Please design the wall that closes either end of a rack PDU's case and takes the load of its rack bracket. Two per unit, 8,000 a year, and one part number must serve both ends.

Datum: outer face of the wall; y from the outlet face, z from mid-height.
- The case is 112 deep and 88.3 high outside. Its front, floor, top and back are 1 mm sheets that lie over this part.
- M3 countersunk screws, 4 long, come through those sheets 5.95 in from the datum: through the front at z = ±12.8 and ±35.2, through floor and top at y = 36 and 86.8.
- An M3 earthing stud stands up from the floor at y = 61.4, also 5.95 in.
- The bracket's four M4 screws enter the wall at y = 36 and 86.8, z = ±25.4.

The unit weighs up to 3.5 kg, and a plug may be pushed with 60 N. The wall is part of the earth path. Dry indoor air.

The plate is a shallow tray, 110 x 86.3, that fits inside the four sheets. Flanges on all sides, 9.5 deep overall, give the screws something to hold and stiffen the wall behind the bracket.

The material is 1.0 mm galvanised steel. Plain sheet would give an M3 screw two turns of thread, so the eight screw points have drawn and tapped collars, 2.1 deep, for four. They stand about 2 mm clear of the bends. The rear flange has no screws.

The wall itself has four 5.4 mm holes for M4 clinch nuts, because the bracket is fitted from outside when the case is already shut.

To serve either end, the plate is turned upside down. The screw pattern is the same above and below, and the 3.5 mm hole for the earthing stud is in both flanges.

At 8,000 a year a small die pierces, collars and blanks it. Open corners let the brake fold all four flanges, and powder coat follows. Paint would break the earth path, clog the M3 threads and narrow the clinch nuts' holes, so these are masked first: plugs in the collars and the 5.4 mm holes, and a 7 mm dot over the 3.5 mm hole on the inside of both flanges, where the earthing stud's washer and nut must seat on bare zinc.

The model, in CadQuery:

```python
"""End plate."""

import cadquery as cq

WIDTH, HEIGHT, DEPTH = 443.7, 88.3, 112
END, MID = WIDTH / 2, HEIGHT / 2
SHEET, BEND_R = 1, 0.8
FLANGE = 9.5
RELIEF_DEPTH = SHEET + BEND_R + 0.5
COLLAR_H = 1.1
EDGE_X = 215.9
EDGE_ZS = (-35.2, -12.8, 12.8, 35.2)
END_YS, BRACKET_ZS = (36, 86.8), (-25.4, 25.4)
CLINCH_D = 5.4
CASE_SCREW_D = 3
BOND_Y = sum(END_YS) / 2
BOND_HOLE = 3.5
BRACKET_SCREWS = [(y, z) for y in END_YS for z in BRACKET_ZS]


def channel(plane, half_width, half_length):
    outer_r = BEND_R + SHEET
    return (
        cq.Workplane(plane, origin=(0, DEPTH / 2, 0))
        .moveTo(-FLANGE, -half_width)
        .lineTo(-outer_r, -half_width)
        .tangentArcPoint((outer_r, outer_r))
        .lineTo(0, half_width - outer_r)
        .tangentArcPoint((-outer_r, outer_r))
        .lineTo(-FLANGE, half_width)
        .lineTo(-FLANGE, half_width - SHEET)
        .lineTo(-outer_r, half_width - SHEET)
        .tangentArcPoint((BEND_R, -BEND_R))
        .lineTo(-SHEET, outer_r - half_width)
        .tangentArcPoint((-BEND_R, -BEND_R))
        .lineTo(-FLANGE, SHEET - half_width)
        .close()
        .extrude(half_length, both=True)
    )


half_y, half_z = DEPTH / 2 - SHEET, MID - SHEET
x = EDGE_X - END


def collar_cylinders(diameter):
    length = SHEET + COLLAR_H
    front = (
        cq.Workplane("XZ", origin=(0, SHEET, 0))
        .pushPoints([(x, z) for z in EDGE_ZS])
        .circle(diameter / 2)
        .extrude(-length)
    )
    sides = (
        cq.Workplane("XY", origin=(0, 0, half_z))
        .pushPoints([(x, y) for y in END_YS])
        .circle(diameter / 2)
        .extrude(-length)
        .mirror("XY", union=True)
    )
    return front.union(sides)


bracket_holes = cq.Workplane("YZ").pushPoints(BRACKET_SCREWS).circle(CLINCH_D / 2).extrude(-SHEET)

# in both flanges, so that one plate serves either end
bond_holes = cq.Workplane("XY").center(x, BOND_Y).circle(BOND_HOLE / 2).extrude(half_z, both=True)

result = (
    channel("XY", half_y, half_z - RELIEF_DEPTH)
    .union(channel("XZ", half_z, half_y - RELIEF_DEPTH))
    .union(collar_cylinders(CASE_SCREW_D + SHEET))
    .cut(collar_cylinders(CASE_SCREW_D))
    .cut(bracket_holes)
    .cut(bond_holes)
)
```
